The underside of a 280 × 278 mm bench syringe pump needs a removable closure that also carries the electrics and lets out up to 35 W of heat from below, where spills cannot enter. From the pump's centre, M3 screws reach the housing's 28 mm wide side flanges at x ±120 mm, y −114, −70, 62 and 106 mm, and those at −114 and 106 also hold feet 6.5 mm high. An 82 × 99 mm power supply is centred at (−62, 35) on M3 fixings 60 × 55 mm apart, a 110 × 84 mm control board at (48, −35) on M3 fixings 100 × 74 mm apart, and an M4 earth stud stands at (−92, 104); 400 are needed a year.

Everything here is a hole pattern in a flat sheet, so the plate is laser-cut from 1.5 mm DC01 steel and needs no bend. Zinc protects it and, unlike paint, leaves the earth joint conductive.

At 260 × 258 mm the plate stops 10 mm inside the pump's outline. It still overlaps each side flange by 18 mm. The screw holes are 4 mm for M3, and the 0.5 mm of play all round lets eight screws find their threads in two separate walls. The board's four holes are 4.2 mm and take pressed-in standoffs.

Air passes through 22 slots of 36 × 3 mm, about 22 × 106 = 2,330 mm² in all. They form two groups, one in front of the supply and one in front of the board, so neither covers its slots. The feet keep a 6.5 mm gap open beneath them.

The model, in build123d:

```python
"""Floor plate."""

from build123d import *

LENGTH = 280
DEPTH = 278
SHEET = 1.5
FOOT_X = 120
FOOT_YS = (-114, 106)
PLATE_INSET = 10
PLATE_SCREW_YS = (-70, 62)
FLOOR_EARTH_AT = (-92, 104)
VENT, VENT_PITCH, VENTS, FLOOR_VENTS = (36, 3), 7, 11, [(-60, -70), (68, -98)]  # underneath, away from spills
SUPPLY_AT = (-62, 35)
SUPPLY_PITCH = (60, 55)
BOARD_AT = (48, -35)
BOARD_PITCH = (100, 74)
CLINCH_HOLE = 4.2
SIDES = (-1, 1)


def grid(pitch, at=(0, 0)):
    return [(at[0] + i * pitch[0] / 2, at[1] + j * pitch[1] / 2) for i in SIDES for j in SIDES]


FLOOR_SCREWS = [(s * FOOT_X, y) for y in FOOT_YS + PLATE_SCREW_YS for s in SIDES]
SUPPLY_SCREWS = grid(SUPPLY_PITCH, SUPPLY_AT)

with BuildPart() as plate:
    with BuildSketch():
        RectangleRounded(LENGTH - 2 * PLATE_INSET, DEPTH - 2 * PLATE_INSET, 4)
        with Locations(FLOOR_SCREWS + SUPPLY_SCREWS + [FLOOR_EARTH_AT]):
            Circle(2, mode=Mode.SUBTRACT)
        with Locations(grid(BOARD_PITCH, BOARD_AT)):
            Circle(CLINCH_HOLE / 2, mode=Mode.SUBTRACT)
        with Locations(FLOOR_VENTS), GridLocations(VENT_PITCH, 0, VENTS, 1):
            SlotOverall(*VENT, rotation=90, mode=Mode.SUBTRACT)
    extrude(amount=SHEET)

result = plate.part
```
